This is the barrel of an enclosed, fan-cooled single-phase motor. It holds the wound stator, joins the two end shields and passes heat to air blown along its outside.
- Lengths run from the front end. Angles start at the conduit side, with 90° at the top.
- End shields: four bolts draw them on to the ends, 161 mm apart. Spigots 159.22 mm across, 5 mm long. The barrel may not stand out past their 165 mm rims.
- Stator core: 159.1 mm across, pressed in from 47.5 to 117.5 mm. It must not turn under 12 N m or slide. Its air gap is 0.35 mm, so core and spigots share one axis.
- Conduit box at 0°: M5 screws at 103 and 124 mm, M4 earth screw at 87 mm.
- Capacitor cover: M4 screws at 103 mm, at 70.7° and 109.3°.
- Lead grommets: 13 mm holes at 143 mm, at 0° and 90°.
- Dust and splashes; at most 2.8 kg; 20,000 a year.

An air gap of 0.35 mm asks for a truer bore than rolled sheet has. So the shell is blanked and pierced flat in DC01, rolled, butt welded along the bottom, away from the holes, and then bored. The core seat and both spigot seats are cut in one chucking, which puts them on one axis.

The core seat is 159 mm, which grips the core by 0.048 mm on the radius. The spigot seats are 159.3 mm and 6 mm deep. They leave the spigots 0.04 mm and let the core pass freely, until a 1.5 mm ramp leads it into its seat.

The wall is 2 mm. That gives an M5 screw two and a half threads, and weighs π × 161 × 2 × 161 mm³ × 7.85 g/cm³ = 1.3 kg.

Once the core is in, eight dimples are struck, four at each end of it. They stand 1 mm inside the bore and stop the core from sliding either way.

CAD program (OpenSCAD, mm):

```openscad
// Shell.

$fn = 96;

M4 = [4, 0.7, 3.3];
M5 = [5, 0.8, 4.2];
SHELL_R = 81.5;
SHELL_T = 2;
SHELL_Z = 25;
SHELL_L = 161;
SHELL_BORE_R = SHELL_R - SHELL_T;
DIMPLE_ANGLES = [127, 206, 307, 26];
DIMPLE_R = 2.5;
DIMPLE_H = 1;
LEAD_Z = 168;
LEAD_HOLE_R = 6.5;
// the spigot seats clear the core and lead it in
REGISTER_R = SHELL_BORE_R + 0.15;
REGISTER_L = 6;
REGISTER_RAMP = 1.5;
SHELL_CHAMFER = 0.3;
CORE_Z = 72.5;
CORE_L = 70;
HOOD_Z = 128;
EAR_ANGLE = 19.3;
BOX_Z = 142;
BOX_SCREWS = [[-14, M5], [7, M5]];
EARTH_SCREW = [-30, M4];
FEET = concat(BOX_SCREWS, [EARTH_SCREW]);

EAR_ANGLES = [90 - EAR_ANGLE, 90 + EAR_ANGLE];
SHELL_TAPS = concat(
    [for (a = EAR_ANGLES) [a, HOOD_Z, M4]],
    [for (foot = FEET) [0, BOX_Z + foot[0], foot[1]]]
);
SHELL_END = [
    [REGISTER_R + SHELL_CHAMFER, 0],
    [REGISTER_R, SHELL_CHAMFER],
    [REGISTER_R, REGISTER_L],
    [SHELL_BORE_R, REGISTER_L + REGISTER_RAMP]
];
SHELL_BORE = concat(
    SHELL_END,
    [for (i = [len(SHELL_END) - 1 : -1 : 0]) [SHELL_END[i][0], SHELL_L - SHELL_END[i][1]]]
);
LEAD_ANGLES = [0, 90];

// The dimples are struck once the core is in, and bear on both its ends.
bulge = DIMPLE_R + SHELL_T;
reach = sqrt(pow(bulge, 2) - pow(bulge - DIMPLE_H, 2));

eps = 0.01;

// A place on a cylinder: its Z points outward.
module radial(angle, radius, z) {
    rotate([0, 0, angle])
        translate([radius, 0, z])
            rotate([0, 90, 0])
                children();
}

module bore() {
    end_r = SHELL_END[0][0];
    rotate_extrude($fn = 360)
        polygon(concat(
            [[0, -eps], [end_r, -eps]],
            SHELL_BORE,
            [[end_r, SHELL_L + eps], [0, SHELL_L + eps]]
        ));
}

module dimples(r) {
    for (a = DIMPLE_ANGLES, z = [CORE_Z - reach, CORE_Z + CORE_L + reach])
        radial(a, SHELL_R - DIMPLE_H + DIMPLE_R, z - SHELL_Z)
            sphere(r, $fn = 48);
}

// A hole through the wall, from the outside in.
module wall_hole(angle, z, r) {
    radial(angle, SHELL_R, z - SHELL_Z)
        translate([0, 0, -2 * SHELL_T])
            cylinder(r = r, h = 2 * SHELL_T + eps);
}

module shell() {
    difference() {
        cylinder(r = SHELL_R, h = SHELL_L, $fn = 360);
        difference() {
            bore();
            dimples(bulge);
        }
        dimples(DIMPLE_R);
        for (a = LEAD_ANGLES)
            wall_hole(a, LEAD_Z, LEAD_HOLE_R);
        for (tap = SHELL_TAPS)
            wall_hole(tap[0], tap[1], tap[2][0] / 2);
    }
}

shell();
```
